A server's fans must drop in from above, plug themselves in and refuse to go in backwards. Each holder carries a 60 x 60 x 38 mm fan of 130 g, with 4.3 mm holes 50 mm apart, and a plug 12 mm wide that mates downwards. From the fan's axis and mid depth, the plug's two fixing holes are 19.2 and 24.8 mm right and 34.6 mm down, on a face 18.9 mm ahead. Steel walls stand 20.7 mm ahead and behind. Each has guides 32.35 mm to both sides and a ledge 31.85 mm down, standing out 4 mm. The front ledge reaches 12 mm to each side; the rear one runs from 4 to 28 mm left. The lid is 35.3 mm up. Air enters through a 57 mm opening in the front wall. Six a server make 15,000 a year.

I mould it in PC-ABS V0 as an open box, 64 mm square and 40.8 mm deep, with a 1.5 mm floor and sides of 1.7 mm that thin to 1.3 mm at the open rim. That leaves about 0.3 mm to the walls and guides. It is parted round its middle, so both halves taper by 0.5 degrees.

The fan goes in from behind against a floor with a 57 mm bore. Two pegs in opposite corners place it, and two countersunk rivets hold it in the others.

A tab below the floor carries the plug on a peg and a screw. It passes beside the front ledge with 4 mm to spare. With the holder turned round, the plug would come down on the rear ledge, so a reversed fan cannot seat.

A rib on top ends 1.3 mm under the lid and keeps the plug from working out. Two notches in the top let fingers grip the holder, and one below lets the fan's leads out.

CAD program (OpenSCAD, mm):

```openscad
// Fan holder.

$fn = 96;
eps = 0.01;

SIDES = [-1, 1];
FLAT_CONE = 120;  // flush screws and rivets
PAN_TOP = 86;
FAN_HOLES = 50;
FAN_HOLE = 4.3;
FAN_BORE = 57;
FAN_Z = 52;
HOLDER = 64;
HOLDER_DEPTH = 40.8;
HOLDER_WALL = 1.5;
FAN_PLUG_X = 22;

function span(middle, size) = [middle - size / 2, middle + size / 2];

// A moulded block that tapers along y.
// over lengthens its wide end, along the same draft.
module drafted(xs, zs, y_wide, y_narrow, r, draft, over = 0) {
    size = [xs[1] - xs[0], zs[1] - zs[0]];
    depth = abs(y_narrow - y_wide);
    inset = depth * tan(draft);
    grow = over * tan(draft);
    wide = size + 2 * grow * [1, 1];
    narrow = size - 2 * inset * [1, 1];

    translate([(xs[0] + xs[1]) / 2, y_wide, (zs[0] + zs[1]) / 2])
        rotate([y_narrow > y_wide ? -90 : 90, 0, 0])
            translate([0, 0, -over])
                if (r > 0) {
                    hull()
                        for (i = SIDES, k = SIDES)
                            translate([i * (size[0] / 2 - r), k * (size[1] / 2 - r), 0])
                                cylinder(h = depth + over, r1 = r + grow, r2 = r - inset);
                } else {
                    linear_extrude(height = depth + over,
                                   scale = [narrow[0] / wide[0], narrow[1] / wide[1]])
                        square(wide, center = true);
                }
}

FAN_CORNERS = [for (i = SIDES, k = SIDES) [i * FAN_HOLES / 2, k * FAN_HOLES / 2]];
HOLDER_FLOOR = HOLDER_WALL - HOLDER_DEPTH / 2;
FAN_RIVETS = [FAN_CORNERS[1], FAN_CORNERS[2]];
FAN_PEGS = [FAN_CORNERS[0], FAN_CORNERS[3]];  // the pegs only place the fan for riveting
FAN_RIVET_HEAD = 7;
FAN_PEG_D = 3.8;
PLUG_SCREW = [FAN_PLUG_X - 2.8, -HOLDER / 2 - 2.6];
PLUG_PEG = [FAN_PLUG_X + 2.8, -HOLDER / 2 - 2.6];

module holder_hollow() {
    size = span(0, HOLDER - 2 * HOLDER_WALL);
    drafted(size, size, HOLDER_DEPTH / 2, HOLDER_FLOOR, 2.5, 0.5, over = eps);
}

// Two for fingers on top, and one below for the leads.
module holder_notches() {
    for (n = [[-19, 16, HOLDER / 2], [19, 16, HOLDER / 2], [FAN_PLUG_X, 6, -HOLDER / 2]])
        drafted(span(n[0], n[1] + 3), span(n[2], 11), HOLDER_DEPTH / 2, -12, 0, 3, over = eps);
}

// A locating peg that stands along y, rooted in the floor by eps.
module peg(d) {
    rotate([-90, 0, 0])
        rotate_extrude()
            polygon([
                [0, -eps], [d / 2 - 0.05, -eps], [d / 2 - 0.05, 0],
                [d / 2 - 0.1, 2.6], [d / 2 - 0.4, 3], [0, 3]
            ]);
}

// A countersunk hole through the wall, with its head at the origin.
module csk_hole(hole, head, angle) {
    slope = tan(angle / 2);
    rotate([-90, 0, 0]) {
        translate([0, 0, -eps])
            cylinder(h = HOLDER_WALL + 2 * eps, d = hole);
        translate([0, 0, -eps])
            cylinder(h = head / 2 / slope + eps, r1 = head / 2 + eps * slope, r2 = 0);
    }
}

y0 = -HOLDER_DEPTH / 2;

module body() {
    hull()
        for (end = [y0, -y0])
            drafted(span(0, HOLDER), span(0, HOLDER), 0, end, 4, 0.5);

    // under the cover, it keeps the plug in its socket
    hull()
        for (end = [y0, -y0])
            drafted(span(0, 1.5), [HOLDER / 2 - 1, PAN_TOP - FAN_Z], 0, end, 0, 0.5);

    // carries the plug
    translate([FAN_PLUG_X - 6, y0, -HOLDER / 2 - 5.5])
        cube([12, HOLDER_WALL, 6.5]);
    drafted(span(FAN_PLUG_X, 12), [-HOLDER / 2 - 0.2, 1 - HOLDER / 2], y0, 0, 0, 0.5);
}

module shell() {
    difference() {
        body();
        holder_hollow();
        translate([0, y0 - eps, 0])
            rotate([-90, 0, 0])
                cylinder(h = HOLDER_WALL + 2 * eps, d = FAN_BORE, $fn = 192);
        holder_notches();
    }
}

module holder() {
    difference() {
        union() {
            shell();
            for (p = FAN_PEGS)
                translate([p[0], HOLDER_FLOOR, p[1]])
                    peg(FAN_PEG_D);
            translate([PLUG_PEG[0], HOLDER_FLOOR, PLUG_PEG[1]])
                peg(2);
        }
        for (p = FAN_RIVETS)
            translate([p[0], y0, p[1]])
                csk_hole(FAN_HOLE, FAN_RIVET_HEAD, FLAT_CONE);
        translate([PLUG_SCREW[0], y0, PLUG_SCREW[1]])
            csk_hole(2.4, 4.4, FLAT_CONE);
    }
}

holder();
```
